The user of a gramophone sets its speed by hand with this piece, which stands on the deck beside the turntable and pushes on a lever below.

Heights are from the top of the plate that holds it.

- The plate is 3.04 mm thick and tapped M4.
- At normal speed the lever's face is 11.54 mm below.
- 0.14 mm of travel changes the speed by 1 rpm; the user needs 4 rpm either way.
- A coil spring round it, 6.5 mm outside, 5.1 mm inside and 11.5 mm long when free, has to be kept squeezed to about 7 mm, so that the setting stays.
- The turntable's rim passes 9 mm from its axis.
- Large records sweep over it 12.96 mm up, and must not touch it at any setting in that range.
- It is turned with bare fingers and is in plain sight.
- 300 a year.

It is one turned piece: an M4 thread with a knurled head, from free-cutting brass bar, polished.

The M4 pitch of 0.7 mm gives 5 rpm a turn. The whole range is therefore less than a turn either way, yet 1 rpm is still a fifth of a turn.

The thread is 18.5 mm long. With its end on the lever, the head's underside stands 6.96 mm above the plate, which squeezes the spring from 11.5 mm to the length asked.

The head is 11 mm across and only 4 mm high. It covers the 6.5 mm spring and leaves 3.5 mm to the turntable's rim. Its top is 10.96 mm up, 2 mm under a large record; at the top of the range the gap is still 1.4 mm.

A relief groove under the head lets the threading tool run out. The lower end is chamfered so that it starts easily in the plate.

The model, in CadQuery:

```python
"""Speed screw.

z = 0 is the underside of the head, 6.96 mm above the top of the plate at normal speed.
"""

import cadquery as cq

SPEED_THREAD = 4
SPEED_SCREW_L = 18.5
SPEED_KNOB = (11, 4)
PITCH = {1.6: 0.35, 2: 0.4, 2.5: 0.45, 3: 0.5, 4: 0.7, 5: 0.8, 6: 1}

thread = SPEED_THREAD
length = SPEED_SCREW_L
knob = SPEED_KNOB
edge = 0.5

# The run-out groove of a thread under a shoulder
relief_d = thread - 1.4 * PITCH[thread]
relief_l = 2 * PITCH[thread]

result = (
    cq.Workplane("XZ")
    .polyline(
        [
            (0, -length),
            (thread / 2 - edge, -length),
            (thread / 2, -length + edge),
            (thread / 2, -relief_l),
            (relief_d / 2, -relief_l),
            (relief_d / 2, 0),
            (knob[0] / 2, 0),
            (knob[0] / 2, knob[1] - edge),
            (knob[0] / 2 - edge, knob[1]),
            (0, knob[1]),
        ]
    )
    .close()
    .revolve(360, (0, 0, 0), (0, 1, 0))
)
```
